Two air, water or vacuum hoses of 4 mm and a 6 mm cable leave a sheet metal tray here and roll in a loop to a moving carriage. We need the upper jaw that holds them.

Datum: the top of the lower jaw, which is 16 mm long in x and 76 wide in y and has half a seat for each line. The lines run along x at y −20 and 0 (hoses) and 20 (cable), with their centres in the parting plane. Two M4 screws at y ± 31 come from above and find their threads under the tray. The loop tugs with less than 10 N but does so at every reversal, and the lines must neither creep nor be pinched shut. There is 60 mm free above. Make 24 a year.

The jaw is a small beam. It spans 62 mm between its screws and must press the middle hose as well as the outer lines. Aluminium 6061, 8 mm thick, stays straight enough for that. Over the deepest groove 5.15 mm is left.

It copies the lower jaw's 76 x 16 mm outline, with 2 mm corner radii. The grooves are 1.85 mm deep for the hoses and 2.85 mm for the cable. With equal seats below, each line is squeezed by 0.3 mm. That grips it along the full 16 mm and leaves the hose bore open.

Both screw holes are plain 4.5 mm clearance holes, and the heads sit on the flat top, where there is room. One set-up from the grooved side mills seats, holes and outline; then the back is faced. Anodising finishes it.

CAD program (OpenSCAD, mm):

```openscad
// Tray clamp cap.

$fn = 96;

CLAMP_CAP_T = 8;
SQUEEZE = 0.3;  // a line's clamp is so much narrower than the line
X_LOOP_Y = [420, 440, 460];
X_LOOP_D = [4, 4, 6];
CLAMP_W = 16;
CLAMP_L = 76;
CLAMP_R = 2;
CLAMP_PITCH = 62;
SCREW_CLEAR = 4.5;  // M4
eps = 0.01;


module block(w, l, h, radius) {
    linear_extrude(h)
        offset(r = radius)
            square([w - 2 * radius, l - 2 * radius], center = true);
}


// Half of each line's seat, along x in the underside of the clamp, as a ball cutter leaves it.
module line_grooves() {
    for (i = [0 : len(X_LOOP_D) - 1]) {
        d = X_LOOP_D[i];
        r = ceil(d / 2);
        translate([0, X_LOOP_Y[i] - X_LOOP_Y[1], (d - SQUEEZE) / 2 - r])
            rotate([0, 90, 0])
                cylinder(r = r, h = CLAMP_W + 2 * eps, center = true);
    }
}


// The holes in the piece under the heads.
module screw_holes() {
    for (y = [-CLAMP_PITCH / 2, CLAMP_PITCH / 2])
        translate([0, y, -eps])
            cylinder(d = SCREW_CLEAR, h = CLAMP_CAP_T + 2 * eps);
}


// One jaw of the clamp on the two hoses and the cable of an X loop.
difference() {
    block(CLAMP_W, CLAMP_L, CLAMP_CAP_T, CLAMP_R);
    line_grooves();
    screw_holes();
}
```
